A toy's propeller shaft stands upright and is turned through this gear, which must slip when a child stops the blades. The shaft is 3 mm across above a head of 5 mm, and the head's upper face is the datum. A 10-tooth pinion of module 0.5 lies on a level axle 3.15 mm below it, reaches from 4.7 to 7.6 mm off the shaft's axis, and turns at 3,090 rpm; the propeller needs about 1,290. A coil spring 5.8 mm across, of 0.45 mm wire, presses down with 3 N when held at 3.8 mm under a collar 5.3 mm above the datum. The case leaves a radius of 7.8 mm, and a 40-tooth wheel at the pinion's outer end, which stands up past the gear, leaves 7.6. Yearly need: 200,000, greased.

Gear and clutch share one piece: it runs loose on the shaft, and the spring presses it on the shaft's head. With a friction of about 0.1 while greased, the head gives 3 × 0.1 × 2.0 = 0.6 mN m and the spring's end 3 × 0.1 × 2.7 = 0.8, so it slips near 1.4 mN m, and near 3 mN m if it runs dry, at 0.2. Even that is less than 0.1 N at the tip of a blade 40 mm long.

The speeds ask for 2.4:1, hence 24 teeth. They stand on the underside, between radii of 5.9 and 7 mm, where the pinion passes them at both ends. Their flanks are straight and taper toward the tip, so they leave the mould without a slide.

The disc is 14.2 mm across and 1.5 mm thick, which leaves the spring its 3.8 mm. A hub of 4.8 mm stands 2 mm up inside the coil and centres it. Acetal suits the 3.12 mm bore and the rubbing face, since it slides evenly on steel.

The model, in CadQuery:

```python
"""Propeller crown gear, drawn upside down: z = 0 is the face that rests on the shaft's head, the teeth point up, and disc and hub lie below."""

import math
import cadquery as cq

BORE_DRAFT = 0.8
GAP = 0.1
CROWN = 24
RUN_FIT = 0.12
CROWN_RING, CROWN_ROOT, CROWN_TIP, CROWN_T = (5.9, 7), 0.65, 0.4, 1.5
CROWN_TOOTH = ((0.55, 0.23), (0.66, 0.12))  # half width at root and tip, at the inner and outer end
CLUTCH_SPRING_D = 5.8
CLUTCH_WIRE = 0.45
CLUTCH_SHAFT_D = 3

hub_d = CLUTCH_SPRING_D - 2 * CLUTCH_WIRE - GAP
hub_l = 2
bore = CLUTCH_SHAFT_D + RUN_FIT

disc_r = CROWN_RING[1] + 0.1
hub_end_r = hub_d / 2 - hub_l * math.tan(math.radians(BORE_DRAFT))

crown = (
    cq.Workplane("XZ")
    .polyline(
        [
            (bore / 2, 0),
            (disc_r, 0),
            (disc_r, -CROWN_T),
            (hub_d / 2, -CROWN_T),
            (hub_end_r, -CROWN_T - hub_l),
            (bore / 2, -CROWN_T - hub_l),
        ]
    )
    .close()
    .revolve(360, (0, 0, 0), (0, 1, 0))
)

ends = []
for radius, (root, tip) in zip(CROWN_RING, CROWN_TOOTH):
    points = [(-root, 0), (root, 0), (tip, CROWN_ROOT + CROWN_TIP), (-tip, CROWN_ROOT + CROWN_TIP)]
    ends.append(cq.Wire.makePolygon([cq.Vector(radius, y, z) for y, z in points], close=True))
tooth = cq.Solid.makeLoft(ends, True)

teeth = (
    cq.Workplane("XY")
    .polarArray(0, 180 / CROWN, 360, CROWN)
    .eachpoint(lambda loc: tooth.moved(loc))
)

result = crown.union(teeth)
```
